This link joins a robot's turning waist to its upper arm. From the waist's output face, on its axis: the output ring is 114 mm across, with ten M4 threads on a 106 mm circle, at 0, 62, 81, 99, 118, 180, 230, 256, 284 and 310 degrees from x. The shoulder axis lies level, 123 mm up, along y. The arm's reducer bolts on at y = 12, with a 64 mm output and eight M8 threads on a 42 mm circle; a hollow stub with a 70 mm pilot and six M3 screws on an 83 mm circle sits at y = -36. The arm's two sides run at y = ±44. A rubber block on the arm must meet the link's flanks 48 mm from the shoulder axis, 36 to 60 mm below it. A stop dog, curved to a 60 mm radius, sits 4 mm up, 24 degrees from x toward -y, on an M4 screw and two 4 mm dowels 20 mm apart. Cables rise through the waist, in a tube whose flange, 60 mm across and 2 mm thick, is caught under the link, and leave through the stub. A tie bar for them, on two M3 screws 10 mm apart, and an M4 earth screw must be in reach through the stub's opening. A 3 mm gauge pin through the arm sets the joint to 0, at x = -20 and 46 mm below the shoulder axis. Peak torque is 204 N m at the shoulder and 127 N m at the waist. Yearly need: 1,500.

A hollow link lets the cables turn from the waist into the stub, and a closed box is stiff against twist. It is cast in A356 on its side round a sand core, with 6 mm walls, then milled from five sides, which thins the wall round the arm's reducer to 4.3 mm.

The outline wraps the shoulder axis with a 49 mm radius, runs straight down to a knee on each side and narrows to the waist. The knees are where the rubber block lands. The far side ends at y = 42, which leaves 2 mm to the arm.

The wall under the M8 screws is 8 mm thick. Peak torque pulls there with 204 / 0.021 = 9.7 kN, while eight screws at 20 kN each hold 8 × 20 × 0.15 = 24 kN by friction. The screws are driven through the 70 mm opening before the stub goes in. Below, a 120 mm round turret spreads over the waist's output ring and gives the dog its seat; its wall is 8 mm thick under the M4 heads.

The model, in build123d:

```python
"""Shoulder. The waist's output face lies at z = 172. J1 is the waist, J2 the shoulder axis, and J3 to J6 are the joints beyond."""

import math
from functools import cache
from typing import NamedTuple
from build123d import *

class Disc(NamedTuple):
    """A circle that an outline wraps round; a plain (u, v, r) is a corner rounded by r."""
    u: float
    v: float
    r: float


class Holes(NamedTuple):
    """Like holes, cut from the side `way` into the face at `level`.
    Kinds: drill (through), tap, tap through, ream, ream flat (to its floor), flat (counterbore), mill (round pocket), bore (H7 seat)."""
    way: str
    level: float
    spots: list
    d: float
    depth: float
    kind: str = "drill"


class Pocket(NamedTuple):
    """A milled rectangle (u0, u1, v0, v1) with round corners."""
    way: str
    level: float
    bounds: tuple
    r: float
    depth: float


class Casting(NamedTuple):
    """A piece as it leaves its mould: the body, less what cores and slides keep free."""
    body: Part
    cores: list
    slides: list = []


class Reducer(NamedTuple):
    """A strain-wave unit: z = 0 is its output face, and the input lies toward +z."""
    name: str
    ratio: int
    d: float
    length: float
    out_d: float
    out_spots: list
    out_screw: float
    fix_spots: list
    fix_screw: float
    pilot: float
    shaft: float
    shaft_out: float
    hub: float
    grams: tuple
    bore: float = 0
    flange: float = 0
    pins: list = []


def polar(d, angles, u=0, v=0):
    return [(u + d / 2 * math.cos(math.radians(a)), v + d / 2 * math.sin(math.radians(a))) for a in angles]


def ring(d, number, first=0, u=0, v=0):
    return polar(d, [first + 360 * k / number for k in range(number)], u, v)


def grid(us, vs):
    return [(u, v) for u in us for v in vs]


def moved(spots, u, v):
    return [(a + u, b + v) for a, b in spots]


def rect(u0, u1, v0, v1, r):
    return [(u0, v0, r), (u1, v0, r), (u1, v1, r), (u0, v1, r)]


def disc(d, u=0, v=0):
    return [Disc(u, v, d / 2)]


SHOULDER_HEIGHT = 295
AXIS = [(0, 0)]
J2_AXIS = [(0, SHOULDER_HEIGHT)]
DRAFT = 1
WALL = 6
CORED_STOCK = 2.5  # left for milling, as the link is cast round a sand core
LEAD_IN = 0.4
DRILL_POINT = 0.18  # of its diameter, at 140 degrees
SEAT = 2  # depth to which a reducer's output sits in its link
BOSS = 9
PITCH = {3: 0.5, 4: 0.7, 5: 0.8, 6: 1, 8: 1.25, 10: 1.5, 16: 2}
CLEAR = {3: 3.4, 4: 4.5, 5: 5.5, 6: 6.6, 8: 9}
ORIGIN_PIN = 3  # a gauge pin through reamed holes in arm and link sets the joint to 0
MITRE_SHIM = (6.1, 12, 0.3)
STOP_PIN, J1_ORIGIN = (-51.5, 0), 11  # in J1's output ring; the origin hole lies so far under its face
WRIST_BOLTS = polar(29, (74, 106, 164, 196, 254, 286))
WRIST_DOWEL, OUTPUT_DOWEL = (polar(29, (side * 135,)) for side in (1, -1))
HAT = 24  # height of J1's output ring
REDUCER = {
    "J1": Reducer("hollow hat-type strain wave reducer size 25, 50:1, with cross-roller bearing", 50, 86, 40,
                  114, polar(106, (0, 62, 81, 99, 118, 180, 230, 256, 284, 310)), 4, ring(77, 12, 15), 4,
                  66, 38, 12, 9, (620, 1080, 330, 10), bore=29,
                  pins=[Holes("+z", HAT, [STOP_PIN], 6, 11.5), Holes("-y", -57, [(0, J1_ORIGIN)], ORIGIN_PIN, 5)]),
    "J2": Reducer("strain wave reducer size 25, 100:1, with cross-roller bearing", 100, 86, 38,
                  64, ring(42, 8, 22.5), 8, ring(77, 12, 15), 4, 60, 14, 24, 12, (760, 480, 230, 8)),
    "J3": Reducer("strain wave reducer size 20, 100:1, with cross-roller bearing", 100, 70, 28,
                  52, ring(32, 8, 22.5), 5, ring(62, 16, 11.25), 3, 48, 10, 17, 7, (380, 220, 110, 5)),
    "J4": Reducer("hollow strain wave reducer size 17, 50:1, with cross-roller bearing", 50, 70, 36,
                  52, ring(42, 8, 22.5), 4, polar(62, (0, 45, 90, 135, 180, 270)), 4, 44, 25, 14, 7, (480, 230, 150, 5), bore=19),
    "J5": Reducer("strain wave reducer size 14, 50:1, with cross-roller bearing", 50, 50, 24,
                  36, WRIST_BOLTS, 3, ring(56, 8), 3, 0, 6, 7.3, 7, (190, 85, 40, 3), flange=62, pins=[Holes("-z", 0, OUTPUT_DOWEL, 3, 4.5)]),
}
REDUCER["J6"] = REDUCER["J5"]._replace(name=REDUCER["J5"].name + " and long input shaft", fix_spots=ring(56, 6), pilot=20,
                                       shaft_out=28.5, hub=9.5 + MITRE_SHIM[2])
J1_OUTPUT = 172
LINK_HALF = 42  # the link's far side; its near side is SHOULDER_NEAR
SHOULDER_NEAR = -36
TURRET_D, TURRET_BOTTOM, TURRET_TOP, TURRET_SEAT = 120, J1_OUTPUT - SEAT, 182, 180
SHOULDER = [Disc(0, SHOULDER_HEIGHT, 49), (-49, 235, 14), (-34, 176, 3), (34, 176, 3), (49, 235, 14)]
J2_OUTPUT, J2_WALL = 12, 4
J2_STUB_SCREWS, J2_STUB_WALL = ring(83, 6), 10
SHOULDER_BOSS, SHOULDER_TIE_BAR = -5, (0, SHOULDER_HEIGHT - 4)
SHOULDER_TIE_SCREWS = moved(grid((-5, 5), (0,)), *SHOULDER_TIE_BAR)
SHOULDER_EARTH = [(0, SHOULDER_HEIGHT + 6)]
J2_ORIGIN = [(-20, -46)]
DOG_ANGLE = -24
DOG_DOWELS, DOG_DOWEL_END = grid((-10, 10), (0,)), 55
DOG_LEVEL = TURRET_BOTTOM + 6
SHOULDER_FAR = [Holes("+y", LINK_HALF, J2_AXIS, 88, LINK_HALF - J2_OUTPUT - SEAT, "mill"),
                Holes("+y", J2_OUTPUT + SEAT, J2_AXIS, REDUCER["J2"].out_d, SEAT, "bore"),
                Holes("+y", J2_OUTPUT, moved(REDUCER["J2"].out_spots, *J2_AXIS[0]), CLEAR[8], 11),
                Holes("+y", LINK_HALF, moved(J2_ORIGIN, *J2_AXIS[0]), ORIGIN_PIN, 6, "ream")]
SHOULDER_PLUGS = [(36, 240), (27, 201)]
SHOULDER_NEAR_CUTS = [Holes("-y", SHOULDER_NEAR - CORED_STOCK, J2_AXIS, 102, CORED_STOCK, "mill"),
                      Holes("-y", SHOULDER_NEAR, J2_AXIS, 70, J2_STUB_WALL, "bore"),
                      Holes("-y", SHOULDER_BOSS - 2, J2_AXIS, 28, 2, "mill"),
                      Holes("-y", SHOULDER_BOSS, moved(REDUCER["J2"].out_spots, *J2_AXIS[0]), 14, J2_WALL - SHOULDER_BOSS, "flat"),
                      Holes("-y", SHOULDER_BOSS, SHOULDER_EARTH, 4, 8, "tap"),
                      Holes("-y", SHOULDER_BOSS, SHOULDER_TIE_SCREWS, 3, 7, "tap"),
                      Holes("-y", SHOULDER_NEAR, moved(J2_STUB_SCREWS, *J2_AXIS[0]), 3, 6, "tap"),
                      Holes("-y", SHOULDER_NEAR, SHOULDER_PLUGS, 5, WALL + 1, "tap through")]
SHOULDER_BELOW = [Holes("-z", TURRET_BOTTOM, AXIS, REDUCER["J1"].out_d, SEAT, "mill"),
                  Holes("-z", J1_OUTPUT, AXIS, 60, 2, "mill"),
                  Holes("-z", J1_OUTPUT, REDUCER["J1"].out_spots, CLEAR[4], 10)]
SHOULDER_SEATS = {way: Pocket(way, side * 62, (-70, 70, TURRET_SEAT, TURRET_SEAT + 13), 6, 62 - heel)
                  for way, side, heel in (("+y", 1, 42.5), ("-y", -1, 36.5), ("+x", 1, 42), ("-x", -1, 42))}


def point(axis, level, u=0, v=0):
    """The point at `level` along an axis; u and v are the other two coordinates, in the order x, y, z."""
    return Vector(*{"x": (level, u, v), "y": (u, level, v), "z": (u, v, level)}[axis[-1]])


def toward(way):
    return point(way, -1 if way[0] == "-" else 1)


def facing(way, level, u=0, v=0):
    """A place whose z points along `way`."""
    return Plane(point(way, level, u, v), x_dir=point(way, 0, 1), z_dir=toward(way)).location


def outline(corners, axis, level, inset=0):
    """Lines and arcs counterclockwise round corners and discs, drawn `inset` further in."""
    if len(corners) == 1:
        return Wire.make_circle(corners[0].r - inset, Plane(facing("+" + axis, level, *corners[0][:2])))
    wraps = [c.r if isinstance(c, Disc) else 0 for c in corners]
    normals = [math.atan2(b[1] - a[1], b[0] - a[0]) - math.acos((ra - rb) / math.dist(a[:2], b[:2]))
               for a, b, ra, rb in zip(corners, corners[1:] + corners[:1], wraps, wraps[1:] + wraps[:1])]
    arcs = []
    for k, (u, v, r) in enumerate(corners):
        turn = (normals[k] - normals[k - 1]) % math.tau
        if turn > math.pi and not wraps[k]:
            turn -= math.tau
        r = max(r - inset, 1) if turn > 0 else -max(r + inset, 1)
        back = 0 if wraps[k] else (inset + r) / math.cos(turn / 2)
        middle = normals[k - 1] + turn / 2
        u, v = u - back * math.cos(middle), v - back * math.sin(middle)
        arcs.append([point(axis, level, u + r * math.cos(t), v + r * math.sin(t)) for t in (normals[k - 1], middle, normals[k])])
    return Wire([edge for a, b in zip(arcs, arcs[1:] + arcs[:1]) for edge in (Edge.make_three_point_arc(*a), Edge.make_line(a[2], b[0]))])


def slab(corners, axis, start, end, inset=0, edge=0, draft=DRAFT):
    """An outline drawn from start to end with draft; `edge` rounds the rim of the far end."""
    taper = abs(end - start) * math.tan(math.radians(draft))
    if len(corners) == 1:
        base = Plane(facing("+-"[end < start] + axis, start, *corners[0][:2]))
        r = corners[0].r - inset
        solid = Solid.make_cone(r, r - taper, abs(end - start), base) if draft else Solid.make_cylinder(r, abs(end - start), base)
    elif draft:
        solid = Solid.make_loft([outline(corners, axis, start, inset), outline(corners, axis, end, inset + taper)], ruled=True)
    else:
        solid = Solid.extrude(Face(outline(corners, axis, start, inset)), point(axis, end - start))
    if edge:
        solid = solid.fillet(edge, [e for e in solid.edges() if abs(e.center().dot(point(axis, 1)) - end) < 0.001])
    return solid


def bosses(spots, d, axis, start, end, slot=0):
    """Drafted bosses that are d across at their ends, and longer by `slot` along v."""
    root = d + 2 * abs(end - start) * math.tan(math.radians(DRAFT))
    centres = (-slot / 2, slot / 2) if slot else (0,)
    return [slab([Disc(u, v + along, root / 2) for along in centres], axis, start, end) for u, v in spots]


def section(points):
    """A half section (r, z), to be revolved about z."""
    return Face(Wire.make_polygon([(r, 0, z) for r, z in points]))


def plane_through(a, b, c, up):
    normal = (Vector(b) - Vector(a)).cross(Vector(c) - Vector(a))
    return Plane(a, z_dir=normal if normal.dot(toward(up)) > 0 else -normal)


def drilled(holes):
    """Diameter and full depth of the drill that goes before a tap or reamer."""
    if holes.kind == "ream":
        return round(holes.d - 0.2, 1), holes.depth + 0.6
    return holes.d - PITCH[holes.d], holes.depth + 3 * PITCH[holes.d]


def hole_section(holes):
    r, depth = holes.d / 2, holes.depth
    mouth = [(0, 0), (r + LEAD_IN, 0), (r, -LEAD_IN)] if holes.kind == "bore" else [(0, 0), (r, 0)]
    if holes.kind in ("tap", "ream"):
        core, deep = drilled(holes)
        return section([*mouth, (r, -depth), (core / 2, -depth), (core / 2, -deep), (0, -deep - DRILL_POINT * core)])
    return section([*mouth, (r, -depth), (0, -depth)])


def machine(*features):
    """Cuts holes and pockets into the part that is being built."""
    for f in features:
        if isinstance(f, Pocket):
            floor = f.level + (f.depth if f.way[0] == "-" else -f.depth)
            add(slab(rect(*f.bounds, f.r), f.way[1], f.level, floor, draft=0), mode=Mode.SUBTRACT)
        else:
            tool = Solid.revolve(hole_section(f), 360, Axis.Z)
            add([facing(f.way, f.level, *spot) * tool for spot in f.spots], mode=Mode.SUBTRACT)


def face_off(way, level):
    """Takes the stock off the part that is being built, down to a flat face."""
    add(facing(way, level) * Solid.make_cylinder(600, 20), mode=Mode.SUBTRACT)


def gable(way, level, width):
    """Drafts an end of the part that is being built to both sides of the parting at y = 0."""
    rise = toward(way) * math.tan(math.radians(1.5 * DRAFT)) * width / 2
    for side in (1, -1):
        eaves = point(way, level) + (0, side * width / 2, 0)
        split(bisect_by=plane_through(eaves, point(way, level) + rise, eaves + toward(way).cross(Vector(0, 1, 0)), way), keep=Keep.BOTTOM)


def pour(casting):
    """Starts the part that is being built from its casting or moulding."""
    add(casting.body)
    for steel in casting.cores + casting.slides:
        add(steel, mode=Mode.SUBTRACT)


@cache
def shoulder_casting():
    bottom = TURRET_BOTTOM - CORED_STOCK
    with BuildPart() as body:
        add(slab(SHOULDER, "y", 0, LINK_HALF, edge=1.5))
        add(slab(SHOULDER, "y", 0, SHOULDER_NEAR, edge=2))
        add(slab(disc(92, *J2_AXIS[0]), "y", SHOULDER_NEAR + 1, SHOULDER_NEAR - CORED_STOCK, draft=5))
        with BuildPart():
            add(slab(disc(TURRET_D), "z", bottom - 2, TURRET_TOP + 2, draft=0))
            gable("-z", bottom, TURRET_D)
            gable("+z", TURRET_TOP, TURRET_D)
    with BuildPart() as room:
        inside = [Disc(0, SHOULDER_HEIGHT, 49), (-49, 235, 14), (-35, 177, 13), (35, 177, 13), (49, 235, 14)]
        for end in (SHOULDER_NEAR + WALL, LINK_HALF - WALL):
            add(slab(inside, "y", 0, end, inset=WALL, edge=3))
        add(bosses(moved(J2_ORIGIN, *J2_AXIS[0]), BOSS, "y", LINK_HALF, LINK_HALF - 10), mode=Mode.SUBTRACT)
        add(slab(disc(104, *J2_AXIS[0]), "y", LINK_HALF, J2_WALL - 2, edge=6), mode=Mode.SUBTRACT)
        add(slab(disc(26, *J2_AXIS[0]), "y", J2_WALL, SHOULDER_BOSS - 2, draft=3), mode=Mode.SUBTRACT)
        add(slab(disc(96, *J2_AXIS[0]), "y", SHOULDER_NEAR, SHOULDER_NEAR + J2_STUB_WALL), mode=Mode.SUBTRACT)
        add(slab(disc(66, *J2_AXIS[0]), "y", -20, SHOULDER_NEAR - 22))
        revolve(section([(0, bottom - 21), (26, bottom - 20), (26, 190), (0, 190)]), Axis.Z)
    recess = slab(disc(85, *J2_AXIS[0]), "y", LINK_HALF + 1, J2_OUTPUT + SEAT + 1.5, edge=2, draft=2)
    return Casting(body.part, [recess, room.part])


DOG_PLACE = Rot(0, 0, DOG_ANGLE) * Pos(0, 0, DOG_LEVEL)
DOG_SEAT = [Holes("+x", TURRET_D / 2, AXIS, 4, 7, "tap"), Holes("+x", TURRET_D / 2, DOG_DOWELS, 4, TURRET_D / 2 - DOG_DOWEL_END + 1, "ream flat")]
CROWN_PLACE = Pos(0, 0, SHOULDER_HEIGHT) * Rot(0, 45, 0)
CROWN_THREAD = Holes("+z", SHOULDER[0].r, [(0, 18)], 3, 5.5, "tap through")  # a plugged thread

with BuildPart() as part:
    pour(shoulder_casting())
    face_off("-z", TURRET_BOTTOM)
    machine(*SHOULDER_FAR, *SHOULDER_NEAR_CUTS, *SHOULDER_BELOW, *SHOULDER_SEATS.values())
    with Locations(DOG_PLACE):
        machine(*DOG_SEAT)
    with Locations(CROWN_PLACE):
        machine(CROWN_THREAD)

result = part.part
```
